Design the shaft that joins a drone's rotor to its bearings; 600 are needed a year. Heights count from the underside of the lower bearing. Two bearings, 12 mm bore and 6 mm wide, lie at 0 and 13 mm. A 12 × 18 mm wave washer on the upper one needs 0.8 mm when loaded. The motor's bell, with a 10 mm bore, seats at 22.7 mm and ends at 38.7. On it lie the propeller's hub (7 mm thick, 10 mm bore) and a 3 mm cap with a 6.4 mm hole, clamped by an M6 dome nut with a hole 7.2 mm deep. The propeller pulls up with 70 N; its torque goes through the bell, not the shaft. A circuit board lies 8.3 mm below the datum. Rain reaches the top end.

With no torque to carry, the shaft needs accuracy and rust resistance more than strength. 303 stainless gives both and turns freely.

Thrust should go straight into a bearing, so a circlip groove, 11.5 mm across, sits right under the lower one. A 15.5 mm collar starts 0.8 mm above the upper bearing. The washer under it only preloads, and the bell rests on top of it.

The bell is pressed on 10.03 mm. Above it the spigot drops to 9.94 mm, so that propellers slip on by hand. An M6 stud ends 6.5 mm above the cap, just short of the nut's bottom. Its 4.6 mm relief sees 4 MPa from the thrust.

A 7 mm bore from below saves about 6.5 g and still leaves 2.25 mm of wall under the groove. The end stays 4.5 mm clear of the board.

CAD program (build123d, mm):

```python
"""Motor shaft. The underside of the lower bearing, from which the brief counts, lies at z = 9.3."""

from build123d import *

BEARING_6901 = (12, 24, 6)
BEARING_Z = (9.3, 22.3)
SHAFT_END, SHAFT_BORE, SHAFT_COLLAR_D, SPIGOT_D = 5.5, 7, 15.5, 10
BRIM_Z = (32, 33.6)
PROP_Z = 48
PROP_HUB_T = 7
PROP_CAP_T = 3


def turned(outline, axis=Axis.X):
    """A round piece from its half section: (along the axis, diameter)."""
    with BuildPart(mode=Mode.PRIVATE) as round_piece:
        with BuildSketch(Plane.XY if axis == Axis.X else Plane.XZ):
            Polygon(*[(z, d / 2) if axis == Axis.X else (d / 2, z) for z, d in outline], align=None)
        revolve(axis=axis)
    return round_piece.part


BEARING_TOP = BEARING_Z[1] + BEARING_6901[2]
WAVE_H, CLIP_T, CLIP_SLOT = 0.8, 1, 1.1
CLIP_Z, SHOULDER_Z = BEARING_Z[0] - CLIP_T, BEARING_TOP + WAVE_H
CAP_Z = PROP_Z + PROP_HUB_T
STUD_D, STUD_Z = 6, (CAP_Z + 1.5, CAP_Z + PROP_CAP_T + 6.5)
SHAFT_OUTSIDE = [(SHAFT_END, 11), (SHAFT_END + 0.5, 12), (CLIP_Z, 12), (CLIP_Z, 11.5), (CLIP_Z + CLIP_SLOT, 11.5), (CLIP_Z + CLIP_SLOT, 12), (SHOULDER_Z, 12), (SHOULDER_Z, SHAFT_COLLAR_D), (BRIM_Z[0], SHAFT_COLLAR_D),
                 (BRIM_Z[0], SPIGOT_D + 0.03), (PROP_Z - 2, SPIGOT_D + 0.03), (PROP_Z - 1, SPIGOT_D - 0.06), (CAP_Z - 1.5, SPIGOT_D - 0.06), (CAP_Z - 1, SPIGOT_D - 1), (CAP_Z - 1, 4.6), (STUD_Z[0], 4.6),
                 (STUD_Z[0], STUD_D), (STUD_Z[1] - 0.7, STUD_D), (STUD_Z[1], STUD_D - 1.4)]

with BuildPart() as shaft:
    add(turned([*SHAFT_OUTSIDE, (STUD_Z[1], 0), (BEARING_TOP, 0), (BEARING_TOP - 2.1, SHAFT_BORE), (SHAFT_END, SHAFT_BORE)], Axis.Z))

result = shaft.part
```
